- Job: closes one end of a robot's welded stand and stiffens it against twisting.
- Opening: 484 mm between two upright legs and 882 mm from the floor plate to the underside of a cross rail. All are steel; the legs are 100 mm square with 8 mm walls.
- The opposite end has the same opening. The middle planes of the two panels are 674 mm apart.
- Load: the robot's swing drive twists the stand about its vertical axis with up to 8,000 N m, in both directions, all day. If the swing ever overruns its stop, it is about 35,000 N m, once.
- Indoors, dusty, and within reach of forklifts and pallets.
- Painted together with the stand.
- 800 a year.

The swing torque reaches this panel as shear. Two panels 674 mm apart share 8,000 N m as a couple of 11.9 kN. Over a width of 484 mm and 6 mm of thickness that is only 4 MPa, and 18 in an overrun, so strength doesn't set the thickness. I take 6 mm because it is close to the leg's 8 mm wall: a fillet weld heats both alike, and a knock from a pallet won't dent it easily.

A diagonal brace would also carry the shear, but it needs mitred ends and doesn't close the opening. A plain rectangle of S235, 484 x 882 mm, fills the opening and is welded to the legs along its long edges. It is laser-cut in one pass, without holes or bends, and takes paint with the rest of the stand.

The model, in CadQuery:

```python
"""Pedestal panel."""

import cadquery as cq

PEDESTAL_HEIGHT = 1000

TOP_PLATE = (770, 710, 30)
FLOOR_PLATE = (900, 840, 20)
BASE_SEAT = TOP_PLATE[2] - 2
LEG_AT, LEG_SIDE = (322, 292), 100
LEG = (LEG_SIDE, LEG_SIDE, 8, PEDESTAL_HEIGHT - BASE_SEAT - FLOOR_PLATE[2])
END_RAIL = (70, 70, 6, 2 * LEG_AT[1] - LEG_SIDE)
PEDESTAL_PANEL = (END_RAIL[3], LEG[3] - END_RAIL[1], 6)

result = cq.Workplane("XY").box(*PEDESTAL_PANEL, centered=(True, True, False))
```
